A pool cleaner steers by this ring, which the owner turns by hand on a fixed water nozzle, 30° each way, and which must stay where it is left. Distances count outward from the nozzle's end. The nozzle is 56 mm across, carries a 54 x 1.5 mm O-ring on a step 54 mm across from -4.5 to -0.5, and has a key 2.6 mm wide on each side that ends at -10. A finger guard across its bore has a hub with a 6.8 mm hole, 6 mm deep. Behind the hub spins the impeller's shaft, which ends at -11.3. A flap 61 mm wide closes on this part at +13; it hinges on a 3 mm pin at +10, 36.5 mm below the axis, with a lug 15 mm wide and a small coil spring beside it. A screw on the flap's tail must find a stop that limits it to 50°. The jet pushes with about 2.4 N, and a scale lies 35 to 40 mm from the axis. Beyond each end of the scale a 2.5 mm peg stands 37.5 mm from the axis, 35° from the top, and reaches out to +6.

Turning, snapping and holding a pin all suit acetal, so the ring is one acetal moulding.

Its skirt runs on the nozzle with about 0.35 mm of play and squeezes the O-ring by about a tenth. That friction holds the setting. Two notches in the skirt's edge straddle the nozzle's keys and stop the ring at 30° each way.

Four spokes carry a 6.5 mm stud in the middle, split by a slot 2.4 mm wide. Its two barbs catch behind the guard's hub. Each half bends in about 0.5 mm over 6.4 mm, some 4 % strain, once. Holding the ring at its centre keeps the outside free of clips.

Two lugs, 22.6 mm apart, hold the hinge pin and leave room for flap and spring. Between them a pad meets the flap's screw at 50°. A small hole takes one leg of the spring, and a pointer that reaches 40 mm from the axis reads on the scale.

The model, in CadQuery:

```python
"""Outlet ring. It turns on the nozzle and carries the flap; its split stud snaps into the hub of the finger guard. z runs outward along the nozzle, whose end lies at z = 112; y is up."""

import math
import cadquery as cq

wall = 2.5
draft = 1.0
nozzle_r = 28
nozzle_end_s = 112
guard_s = 106
stud_d = 6.5
steer_range = 30
pointer_half = 1.2
pointer_root = 2.5
pointer_r = 40
peg_r = 37.5
key_half, key_s, skirt_s = 1.3, 102, 98  # two keys on the nozzle end the ring's turn
ring_r, ring_part_s, flap_seat_s = 30.4, 110, 125
flap_pin_v = -36.5
flap_pin_s = 122
flap_pin_d = 3
flap_range = 50
ring_lugs = [(-12.3, -9.3), (13.3, 16.3)]
speed_screw_at = (0, -45)
speed_screw_d = 3
speed_screw_length = 12
speed_boss, speed_travel = (-3, 3.4), 3
coil_r = 2.7
coil_x = 12.3


def sin(angle):
    return math.sin(math.radians(angle))


def cos(angle):
    return math.cos(math.radians(angle))


def tan(angle):
    return math.tan(math.radians(angle))


def slab(xs, ys, z0, z1, slope=draft):
    """A rib, pad or pocket, full size at z0 and narrowing toward z1."""
    (x0, x1), (y0, y1), less = sorted(xs), sorted(ys), abs(z1 - z0) * tan(slope)
    return (
        cq.Workplane("XY", origin=((x0 + x1) / 2, (y0 + y1) / 2, z0))
        .rect(x1 - x0, y1 - y0)
        .workplane(offset=z1 - z0)
        .rect(x1 - x0 - 2 * less, y1 - y0 - 2 * less)
        .loft(ruled=True)
    )


def turned(outline):
    """An outline (r, z), turned about z."""
    return cq.Workplane("XZ").polyline(outline).close().revolve(360, (0, 0, 0), (0, 1, 0))


bore_r, step_s, shoulder, barb = nozzle_r + 0.48, 117.6, nozzle_end_s + 0.3, guard_s - 0.2
ring = turned([
    (bore_r + 0.4, skirt_s), (ring_r - 0.2, skirt_s), (ring_r, ring_part_s), (ring_r - 0.15, nozzle_end_s + 3),
    (28.2, step_s), (28, flap_seat_s), (25.8, flap_seat_s), (25.6, shoulder),
    (bore_r - 0.16, shoulder), (bore_r, skirt_s + 0.6),
])

flank = [(r * cos(steer_range) - key_half * sin(steer_range), r * sin(steer_range) + key_half * cos(steer_range)) for r in (38, 20)]
notch = (
    cq.Workplane("XY", origin=(0, 0, skirt_s))
    .polyline([(40, 0), *flank, *[(x, -y) for x, y in flank[::-1]]])
    .close()
    .extrude(key_s + 0.4 - skirt_s, taper=0.6)
)
ring = ring.cut(notch).cut(notch.mirror("YZ"))

stud = turned([
    (0, shoulder + 1.8), (1.4, shoulder + 1.8), (1.5, shoulder + 4), (stud_d / 2 - 0.1, shoulder + 4),
    (stud_d / 2, shoulder), (stud_d / 2 - 0.1, barb - 2), (2.6, barb - 4), (0, barb - 4),
])
for a in range(45, 360, 90):
    ring = ring.union(slab((2, 26.5), (-0.8, 0.8), shoulder, shoulder + 4).rotate((0, 0, 0), (0, 0, 1), a))
ring = ring.union(stud)
relief = slab((stud_d / 2 - 0.2, 5), (-1.5, 1.5), barb, shoulder + 4.1, -1)
ring = ring.cut(relief).cut(relief.mirror("YZ"))
barbs = turned([
    (0, barb), (stud_d / 2 + 0.7, barb), (stud_d / 2 + 0.7, barb - 0.6), (2.5, barb - 4), (0, barb - 4),
]).intersect(slab((-9, 9), (-1.5, 1.5), barb + 1, barb - 5))
ring = ring.union(barbs).cut(slab((-1.2, 1.2), (-3.4, 3.4), barb - 5, shoulder - 0.1))

level = cq.Workplane("XY", origin=(0, 0, ring_part_s))
shelf = (
    level.polyline([
        (ring_lugs[0][0], flap_pin_v - 4), (-6, flap_pin_v - 8), (6, flap_pin_v - 8),
        (ring_lugs[1][1], flap_pin_v - 4), (ring_lugs[1][1], -20), (ring_lugs[0][0], -20),
    ])
    .close()
    .extrude(-wall)
    .cut(cq.Workplane("XY", origin=(0, 0, ring_part_s)).circle(ring_r - 1).extrude(-wall))
    .cut(cq.Workplane("XY", origin=(coil_x - 0.3, flap_pin_v + coil_r, ring_part_s)).circle(0.75).extrude(-wall))
)
ring = ring.union(shelf)

edge = flap_pin_v - speed_screw_at[1] + speed_screw_d / 2
reach = flap_pin_s - flap_seat_s - (speed_boss[1] + speed_travel - speed_screw_length)
ring = ring.union(slab((-5.5, 5.5), (flap_pin_v - 7.9, flap_pin_v - 3.5), ring_part_s, flap_pin_s - edge * sin(flap_range) - reach * cos(flap_range)))

for x0, x1 in ring_lugs:
    lug = (
        cq.Workplane("YZ", origin=(x0 - 1, 0, 0))
        .moveTo(flap_pin_v - 4, ring_part_s)
        .lineTo(flap_pin_v + 5.5, ring_part_s)
        .lineTo(flap_pin_v + 3.7, flap_pin_s)
        .threePointArc((flap_pin_v, flap_pin_s + 3.7), (flap_pin_v - 3.7, flap_pin_s))
        .close()
        .extrude(x1 - x0 + 2)
    )
    ring = ring.union(lug.intersect(slab((x0 - 0.1, x1 + 0.1), (-50, 0), ring_part_s, flap_pin_s + 5, 0.6)))
ring = ring.cut(cq.Workplane("YZ", origin=(-20, flap_pin_v, flap_pin_s)).circle((flap_pin_d - 0.05) / 2).extrude(40))

pointer = (
    cq.Workplane("XY", origin=(0, 0, 116))
    .polyline([
        (-pointer_root, 27.5), (pointer_root, 27.5), (pointer_root, ring_r), (pointer_half, peg_r),
        (pointer_half, pointer_r), (-pointer_half, pointer_r), (-pointer_half, peg_r), (-pointer_root, ring_r),
    ])
    .close()
    .extrude(step_s - 116)
)
result = ring.union(pointer)
```
